Door for the battery bay of a hand-held remote with three AAA cells. Children must not get it open without a screwdriver, and the screw must stay in the door. The remote gets dropped with its cells in. Sizes in mm from the remote's centre, heights inward from its back face.

- Rebate in the rear shell: 51.7 x 34.7, centred at (0, 1.5), 1.2 deep. The door lies flush in it. Behind it the bay opens, 50 x 33 on the same centre.
- Lower edge, y −15.85: two gaps, 5.4 wide at x ±14, open behind a wall 1.5 thick.
- Upper edge: a pocket 13.4 wide and 2.6 deep runs up past a screw boss at (0, 21).
- Screw: 1.7 x 7, with a neck 1.2 across and 1.6 long under a 3.2 head.
- Cells: 10.5 across, along x, axes at z 6.6 and y −9.3, 1.5 and 12.3.

200,000 a year, please.

Two hooks and one screw hold the door. The hooks, 5 mm wide, go into the lower gaps at a slant and reach 1.2 mm past the door's edge, behind the shell's wall. The door then swings shut onto the screw boss.

The screw sits in a tongue 13 mm wide and 2.6 mm thick. Its hole is 1.45 mm: wider than the 1.2 mm neck, narrower than the 1.7 mm thread. Once screwed through, the screw turns freely but cannot fall out. The head is sunk 1.5 mm, which leaves 1.1 mm under it.

The plate is only 1.2 mm thick, and in a fall the cells push on its whole upper edge while one screw holds it. A rib 40 mm long spreads that load to the tongue. It lies in the corner beside the last round cell, just over 0.5 mm clear of it.

ABS, injection moulded. The undersides of the hooks are open to the outer side, so they need no slides.

CAD program (FreeCAD, mm):

```python
"""Battery door. ."""

import math
import FreeCAD as App
import Part
from FreeCAD import Vector

DRAFT = 1.0
PAD_WALL = 1.5
PAD_HEAD_SEAT_D = 3.6
BAY_L = 50.0
BAY_W = 33.0
BAY_Y = 1.5
DOOR_T, DOOR_LAP, DOOR_TAB_X, DOOR_TAB_W, DOOR_SCREW_Y, DOOR_LUG_D, DOOR_LUG_H = 1.2, 0.7, 14.0, 5.0, 21.0, 5.8, 2.6
DOOR_LUG_W, DOOR_RIB_L, DOOR_RIB_T, DOOR_SEAT_T = 13.0, 40.0, 1.3, 1.1
DOOR_HOLE_D = 1.45


def lean(height, angle=DRAFT):
    return height * math.tan(math.radians(angle))


def block(x0, x1, y0, y1, z0, z1, draft=0):
    """A box with these sides at z0, which narrows by the draft toward z1."""
    sections = []
    for z, d in ((z0, 0), (z1, lean(z1 - z0, draft))):
        sections.append(Part.makePolygon([
            Vector(x0 + d, y0 + d, z), Vector(x1 - d, y0 + d, z),
            Vector(x1 - d, y1 - d, z), Vector(x0 + d, y1 - d, z),
            Vector(x0 + d, y0 + d, z)]))
    return Part.makeLoft(sections, True, True)


def post(d, z0, z1, draft=DRAFT):
    """A round post or core pin, d across at z0, which narrows by the draft toward z1."""
    base = Vector(0, DOOR_SCREW_Y, z0)
    if draft == 0:
        return Part.makeCylinder(d / 2, z1 - z0, base)
    return Part.makeCone(d / 2, d / 2 - lean(z1 - z0, draft), z1 - z0, base)


def door_outline():
    length, width = BAY_L + 2 * DOOR_LAP, BAY_W + 2 * DOOR_LAP
    plate = Part.makeBox(length, width, DOOR_T, Vector(-length / 2, BAY_Y - width / 2, 0))
    corners = [e for e in plate.Edges if e.BoundBox.ZLength > DOOR_T / 2]
    return plate.makeFillet(1, corners)


def lug_section(grow, z):
    r, half, root = DOOR_LUG_D / 2 + grow, DOOR_LUG_W / 2 + grow, BAY_Y + BAY_W / 2 - 1 - grow
    apex = DOOR_SCREW_Y + r * math.sqrt(2)
    t = r / math.sqrt(2)
    points = [Vector(-t, DOOR_SCREW_Y + t, z), Vector(-half, apex - half, z), Vector(-half, root, z),
              Vector(half, root, z), Vector(half, apex - half, z), Vector(t, DOOR_SCREW_Y + t, z)]
    edges = [Part.LineSegment(a, b).toShape() for a, b in zip(points, points[1:])]
    edges.append(Part.Arc(points[-1], Vector(0, DOOR_SCREW_Y + r, z), points[0]).toShape())
    return Part.Wire(edges)


def door_lug(z0, z1):
    """The wide tongue that carries the door's screw."""
    return Part.makeLoft([lug_section(0, z0), lug_section(-lean(z1 - z0), z1)], True, True)


edge, rib = BAY_Y - BAY_W / 2 - DOOR_LAP, BAY_Y + BAY_W / 2 - 0.2
door = door_outline()
door = door.fuse(block(-DOOR_RIB_L / 2, DOOR_RIB_L / 2, rib - DOOR_RIB_T, rib, DOOR_T, DOOR_LUG_H, DRAFT))  # spreads the lug's load along the edge
door = door.fuse(door_lug(0, DOOR_LUG_H)).removeSplitter()
door = door.cut(post(PAD_HEAD_SEAT_D, 0, DOOR_LUG_H - DOOR_SEAT_T))
door = door.cut(post(DOOR_HOLE_D, 0, DOOR_LUG_H, 0))

tab_points = [(edge, DOOR_T), (edge + 1.1, DOOR_T), (edge + 1.0, PAD_WALL + 1.1), (edge - 1.2, PAD_WALL + 1.1), (edge - 1.2, PAD_WALL + 0.4),
              (edge - 0.9, PAD_WALL + 0.1), (edge, PAD_WALL + 0.1)]
for x in (-DOOR_TAB_X, DOOR_TAB_X):
    profile = Part.makePolygon([Vector(x - DOOR_TAB_W / 2, y, z) for y, z in tab_points + tab_points[:1]])
    door = door.fuse(Part.Face(profile).extrude(Vector(DOOR_TAB_W, 0, 0)))

result = door.removeSplitter()
Part.show(result)
```
